A palm-sized robot stands on the shafts of its two motors, and one part must hold these at 90 degrees to each other, each shaft pointing down and outward at 45 degrees. Each motor is 25 mm long and 20.4 mm round, with two flats 15.4 mm apart and 12.5 mm wide; it lies on a flat, its front face 27 mm from the line where the two seating planes meet. When a child leans on the robot, the part sees about 250 N·mm that tries to open the angle. Builders have pliers but no screwdriver, the robot lives indoors, and a small firm without money for large tools makes 5,000 a year.

Two seats at a right angle call for one strip folded once. I cut it by laser from 2 mm DC01 sheet and bend it on the brake, so it needs no tool of its own, then tumble and zinc plate it.

Each leg is 27 mm long, so the builder sets the motor's face flush with the leg's end and needs no gauge. At 15 mm wide it carries the whole flat yet stays inside the 20.4 mm can, and a cable tie can be drawn round both. The long edges are rounded to 0.3 mm so that they do not cut the tie.

The fold has a 2 mm inside radius. There 250 N·mm on a 15 x 2 mm section gives 25 MPa. Each leg has two 4.2 mm holes, 10.5 and 20 mm from the apex, which take no screw; even across a hole the same moment gives only 35 MPa.

CAD program (OpenSCAD, mm):

```openscad
// Bracket.

$fn = 96;

SPLAY = 45;  // each shaft from the vertical
BRACKET_LEG = 27;
BRACKET_W = 15;
BRACKET_T = 2;
BRACKET_BEND_R = 2;
BRACKET_EDGE_R = 0.3;
BRACKET_HOLE = 4.2;  // no screw goes in, so they are not countersunk
BRACKET_HOLES = [10.5, 20];  // from the apex
OUTER_R = BRACKET_BEND_R + BRACKET_T;
eps = 0.01;

module rounded(size) {
    offset(r = BRACKET_EDGE_R) offset(delta = -BRACKET_EDGE_R) square(size);
}

// across the sheet: x through its thickness, y over its width
module strip() {
    translate([0, -BRACKET_W / 2]) rounded([BRACKET_T, BRACKET_W]);
}

// z down the leg from the apex, x into the sheet
module leg() {
    difference() {
        intersection() {
            translate([0, 0, OUTER_R - eps])
                linear_extrude(BRACKET_LEG - OUTER_R + 2 * eps) strip();
            // rounds the corners of the free end
            translate([-eps, 0, 0]) rotate([90, 0, 90])
                linear_extrude(BRACKET_T + 2 * eps)
                    translate([-BRACKET_W / 2, 0]) rounded([BRACKET_W, BRACKET_LEG]);
        }
        for (at = BRACKET_HOLES)
            translate([-1, 0, at]) rotate([0, 90, 0])
                cylinder(d = BRACKET_HOLE, h = BRACKET_T + 2);
    }
}

module bend() {
    translate([0, 0, -OUTER_R * sqrt(2)]) rotate([90, 0, 0]) rotate([0, 0, SPLAY])
        rotate_extrude(angle = 90) translate([BRACKET_BEND_R, 0]) strip();
}

union() {
    bend();
    for (side = [0, 180])
        rotate([0, 0, side]) rotate([0, 180 - SPLAY, 0]) leg();
}
```
